- Closes the front and underside of a hollow column that carries a hanging welding robot over its work.
- Datum: the column's lower front edge. The outside line runs up to 1,281 mm, slopes to 790 mm forward and 2,531 mm up, then runs level to 2,310 mm forward.
- It fits between two side plates whose inner faces are 536 mm apart.
- The robot's head hangs below the level part, centred 2,050 mm forward, on four M12 bolts at 480 × 440 mm (across × along), through a 20 mm plate that is also welded to the skin and the side plates.
- Four cables of 11 to 36 mm leave downward, 1,610 mm forward.
- Load: up to 10 kN m of bending where the level part begins, 400 mm deep there. Sag matters more than strength.
- 40 a year.

The skin works as one flange of a box. With 10 kN m over about 390 mm between skins, it carries 26 kN, only 5 MPa on 536 × 10 mm. The 10 mm is there for stiffness, and it also gives the head's four M12 bolts a thread.

One S355 plate about 4.3 m long takes both bends, of 58° and 32°, so no weld crosses the corners. An inside radius of 25 mm is two and a half thicknesses, which the steel bends without cracking. At 536 mm wide it fills the space between the side plates with no play, so it is laid against one, the other is put on after it, and it is welded along both.

The cables leave by a 220 × 130 mm window with 30 mm corners, which takes all four side by side with a rubber edging. A row of four 36 × 12 mm slots lies just below the lower bend. All openings are laser cut before bending.

CAD program (CadQuery, mm):

```python
"""Inner skin. The column's lower front edge lies at Y = -400, Z = 629; forward is -Y and up is +Z."""

import cadquery as cq

ARM_Y = -2450
SLEEPER = 150
PAD_T = 12
BEAM_H = 300
STRIP_T = 28
BLOCK_H = 60
SLEEPER_TOP = PAD_T + SLEEPER
BEAM_TOP = SLEEPER_TOP + BEAM_H
RAIL_Z = BEAM_TOP + STRIP_T
DECK_T = 45
SKIM = 3
DECK_Z = RAIL_Z + BLOCK_H - SKIM
DECK_TOP = DECK_Z + DECK_T
DECK_SEAT = DECK_TOP - SKIM
COLUMN_W = 560
SIDE_T = 12
SKIN_T = 10
SKIN_R = 25
INSIDE_W = COLUMN_W - 2 * SIDE_T
FOOT_T = 40
POST_Z = DECK_SEAT + FOOT_T
FRONT_FOOT, FRONT_KNEE, FRONT_TOP, NOSE_TIP = (-400, POST_Z), (-400, 1910), (-1190, 3160), (-2710, 3160)
POST_SLOT, POST_SLOT_PITCH, POST_SLOT_Z = (36, 12), 62, 1850
BOOM_HOLE, BOOM_HOLE_Y = (220, 130, 30), -2010
HEAD_BOLTS = (480, 440)


def bent(path, t, radius, width):
    """A bent sheet, its section in the YZ plane: the metal lies to the left of the path, which turns right."""
    points = [cq.Vector(*p) for p in path]
    ways = [(b - a).normalized() for a, b in zip(points, points[1:])]
    normals = [cq.Vector(-w.y, w.x) for w in ways]
    far = [
        p + (a + b) * (t / (1 + a.dot(b)))
        for p, a, b in zip(points, normals[:1] + normals, normals + normals[-1:])
    ]
    sheet = cq.Workplane("YZ").polyline(points + far[::-1]).close().extrude(width / 2, both=True)
    for line, r in ((points, radius), (far, radius + t)):
        for corner in line[1:-1]:
            sheet = sheet.edges(cq.selectors.NearestToPointSelector((0, corner.x, corner.y))).fillet(r)
    return sheet


skin = bent([NOSE_TIP, FRONT_TOP, FRONT_KNEE, FRONT_FOOT], SKIN_T, SKIN_R, INSIDE_W)

boom_hole = (
    cq.Workplane("XY", origin=(0, BOOM_HOLE_Y, NOSE_TIP[1]))
    .rect(*BOOM_HOLE[:2])
    .extrude(SKIN_T)
    .edges("|Z")
    .fillet(BOOM_HOLE[2])
)
post_slots = (
    cq.Workplane("XZ", origin=(0, FRONT_FOOT[0], POST_SLOT_Z))
    .rarray(POST_SLOT_PITCH, 1, 4, 1)
    .slot2D(*POST_SLOT)
    .extrude(-SKIN_T)
)
head_bolts = (
    cq.Workplane("XY", origin=(0, ARM_Y, NOSE_TIP[1]))
    .rarray(*HEAD_BOLTS, 2, 2)
    .circle(12 / 2)
    .extrude(SKIN_T)
)

result = skin.cut(boom_hole).cut(post_slots).cut(head_bolts)
```
